To stop an uncrewed boat, someone in gloves pushes a plug with a magnet into a socket in the stern; the plug must stay in during transport and hang on a lanyard otherwise. Measured inward from the socket's face, the bore is 15.4 mm wide at the mouth, 14 from a depth of 8.8 and closed at 23, with a bayonet groove of 21 diameter and 3.6 width centred at 5, which takes a 3 x 20 mm cross pin. A 3 mm cross hole through the bore's wall, at a depth of 20, lets out the air or water that the plug pushes ahead. The magnet, a 12 x 4 mm ring countersunk for an M3 screw, must end within 1 mm of the floor without touching it, and an O-ring of 10.5 x 2 should grip the 14 mm bore. Sea water and grit get everywhere, and 100 are needed yearly.

Nothing in this piece may rust or disturb the magnet, so I turn it from acetal, in red so that it is seen. The shank is 13.8 mm, an easy fit in the 14 mm bore.

Its shoulder rests on the socket's face. The shank ends at 18.5 mm and the magnet at 22.5, half a millimetre short of the floor. An M3 thread 9 mm deep in the end holds the magnet. The O-ring groove has a root of 10.8 mm, so the 2 mm cord is squeezed to 1.6 and holds the key by friction before it is turned.

A cross hole 5 mm below the shoulder takes the bayonet pin, on the middle of the groove. The head is 26 mm across and 12 long, enough for a glove, with a 5 mm hole for the lanyard.

The model, in build123d:

```python
"""Key. z points out of the socket, whose face is at z = 8."""

import functools
from build123d import *

KEY_THREAD = 9
KEY_PIN = (3, 20)
KEY_PIN_Z = 3
KEY_OUTSIDE, KEY_GROOVE, KEY_EYE_Z, KEY_EYE_D = [(12.6, -10.5), (13.8, -9), (13.8, 8), (26, 8), (26, 19), (24, 20)], (10.8, -4, 2.7), 14, 5
DOWN = (Align.CENTER, Align.CENTER, Align.MAX)
PITCH = {3: 0.5, 4: 0.7, 5: 0.8, 6: 1, 8: 1.25, 10: 1.5}
FLIP = Rot(180, 0, 0)


def under(z, places):
    return [Pos(x, y, z) * FLIP for x, y in places]


def radial(diameter, z, count, start=0):
    """Places on a cylinder, their z pointing outward."""
    return [Rot(0, 0, start + 360 * k / count) * Pos(diameter / 2, 0, z) * Rot(0, 90, 0) for k in range(count)]


def half_section(outside, inside=None):
    """The sketch of a turned piece from its outlines."""
    inside = inside or [(0, outside[0][1]), (0, outside[-1][1])]
    while len(inside) > 2 and inside[0][0] == inside[1][0] == 0:
        outside, inside = [inside[0], *outside], inside[1:]
    while len(inside) > 2 and inside[-1][0] == inside[-2][0] == 0:
        outside, inside = [*outside, inside[-1]], inside[:-1]
    with BuildSketch(Plane.XZ) as sketch:
        Polygon(*[(d / 2, z) for d, z in outside + inside[::-1]], align=None)
    return sketch.sketch


def groove(root, z, width):
    return half_section([(root + 10, z), (root + 10, z + width)], [(root, z), (root, z + width)])


@functools.cache
def tapped(d, depth):
    """A blind tapped hole below z = 0, with the core drilled two and a half pitches further."""
    with BuildPart() as hole:
        Cylinder(d / 2, depth, align=DOWN)
        Cylinder(round(d - PITCH[d] + 0.01, 1) / 2, depth + 2.5 * PITCH[d], align=DOWN)
    return hole.part


with BuildPart() as key:
    revolve(half_section(KEY_OUTSIDE), axis=Axis.Z)
    revolve(groove(*KEY_GROOVE), axis=Axis.Z, mode=Mode.SUBTRACT)
    with Locations(*under(KEY_OUTSIDE[0][1], [(0, 0)])):
        add(tapped(3, KEY_THREAD), mode=Mode.SUBTRACT)
    with Locations(*radial(0, KEY_PIN_Z, 1)):
        Hole(KEY_PIN[0] / 2)
    with Locations(*radial(0, KEY_EYE_Z, 1)):
        Hole(KEY_EYE_D / 2)  # lanyard

result = key.part
```
